This is the right-hand wall of a small tracked robot's box frame. Datum: mid-length, on the axle line; x forward, z up.

- The driven axle passes at x = 175. The idler axle passes at x = −175 and slides 8 mm rearward and 12 mm forward.
- Each axle's hub sits on the outer face: spigot 19.8 mm, guide ribs 6.1 mm wide on the axle line, M6 bolts 38 mm either side.
- The frame's end walls stand between the side walls, their outer faces at x = ±250. A tensioner sits on the outer face at the rear end, its M6 screw on the axle line at x = −243.
- Inside, brackets clamp anywhere along z = ±20. Their tongues are 6.1 mm thick; the bodies behind are up to 16 mm high and 6.5 mm thick, jammed by set screws 12 mm long. M6 nuts are 15.9 × 14 × 6.35 mm.
- Payloads fix anywhere along the top with slot 6 nuts.
- A bottom cover takes M4 screws at x = ±70 and ±210.
- A person may put 700 N on it midway between the axles.
- Room: 530 long, 90 high, 25 thick.
- 10 a year.

Fixing anywhere along three lines, and sliding along a fourth, calls for undercut slots. Milling them through a narrow mouth would be slow, so the wall is extruded in 6061-T6, sawn to 500 mm, and only the axle openings and the M4 cover threads are cut afterwards. The die is a high price, even shared with the frame's other three walls: 16 m a year in all.

The section is 20 × 80 mm. Each side slot has a 6.5 mm mouth for the 6.1 mm tongues, 3 mm lips, and a space 17 mm wide that reaches 15.5 mm deep, which holds the 12 mm screws. Two such slots cannot lie back to back in 20 mm. The outer one therefore runs on the axle line and the inner ones at ±20, with 3 mm webs between.

Bending is mild: 700 × 350 / 4 = 61 N m. On the 4.5 mm left behind the slots alone, that is 13 MPa.

The driven axle gets a round 20 mm opening. The idler's is 40 mm long and centred at x = −173, which gives its unequal travel.

The model, in CadQuery:

```python
"""Side profile right."""

import cadquery as cq

SIDES = (1, -1)  # upper, lower inner slot
TRACK_PITCH = 10
TRACK_TEETH = 126
PULLEY_TEETH = 56
WHEELBASE = (TRACK_TEETH - PULLEY_TEETH) * TRACK_PITCH / 2
DRIVE_X, IDLER_X = WHEELBASE / 2, -WHEELBASE / 2
TENSION_OUT, TENSION_IN = 8, 12  # travel of the sliding hubs
FRAME_L = 500
PROFILE_H, PROFILE_T, PROFILE_R = 80, 20, 0.8
SLOT_MOUTH, SLOT_LIP, SLOT_W, SLOT_DEEP = 6.5, 3, 17, 15.5
SLOT_BACK_R, SLOT_R = 5, 0.5
INNER_SLOT_Z = 20
TOP_SLOT_W, TOP_SLOT_DEEP = 11.4, 9.4  # takes slot 6 nuts
SHAFT_OPENING = 20
BOTTOM_SIDE_XS = (-210, -70, 70, 210)
BOTTOM_THREAD = 7
OPENING_X, OPENING_TRAVEL = IDLER_X + (TENSION_IN - TENSION_OUT) / 2, TENSION_OUT + TENSION_IN


def profile_section(length):
    """The extrusion: one slot outside (+y), two inside and one on top."""
    slot = (
        cq.Workplane("XY")
        .box(length, SLOT_DEEP - SLOT_LIP, SLOT_W)
        .translate((0, -(SLOT_DEEP + SLOT_LIP) / 2, 0))
        .edges("|X and <Y").fillet(SLOT_BACK_R)
        .union(cq.Workplane("XY").box(length, 2 * SLOT_LIP + 1, SLOT_MOUTH))
    )
    top_slot = (
        cq.Workplane("XY")
        .box(length, TOP_SLOT_W, TOP_SLOT_DEEP - SLOT_LIP)
        .edges("|X").fillet(SLOT_R)
        .translate((0, 0, PROFILE_H / 2 - (SLOT_LIP + TOP_SLOT_DEEP) / 2))
    )
    top_mouth = (
        cq.Workplane("XY")
        .box(length, SLOT_MOUTH, 2 * SLOT_LIP + 1)
        .translate((0, 0, PROFILE_H / 2))
    )
    section = (
        cq.Workplane("XY")
        .box(length, PROFILE_T, PROFILE_H)
        .edges("|X").fillet(PROFILE_R)
        .cut(slot.translate((0, PROFILE_T / 2, 0)))
    )
    inner_slot = slot.rotate((0, 0, 0), (1, 0, 0), 180)
    for s in SIDES:
        section = section.cut(inner_slot.translate((0, -PROFILE_T / 2, s * INNER_SLOT_Z)))
    return section.cut(top_slot).cut(top_mouth)


def profile(length, threads):
    """A length of the extrusion along x, its outer face toward +y, tapped underneath for the bottom cover."""
    holes = (
        cq.Workplane("XY", origin=(0, 0, -PROFILE_H / 2))
        .pushPoints([(x, 0) for x in threads])
        .circle(4 / 2)
        .extrude(BOTTOM_THREAD)
    )
    return profile_section(length).cut(holes)


def make_side_profile_left():
    openings = (
        cq.Workplane("XZ", origin=(0, PROFILE_T, 0))
        .pushPoints([(DRIVE_X, 0)])
        .circle(SHAFT_OPENING / 2)
        .extrude(2 * PROFILE_T)
        .pushPoints([(OPENING_X, 0)])
        .slot2D(OPENING_TRAVEL + SHAFT_OPENING, SHAFT_OPENING)
        .extrude(2 * PROFILE_T)
    )
    return profile(FRAME_L, BOTTOM_SIDE_XS).cut(openings)


result = make_side_profile_left().mirror("XZ")
```
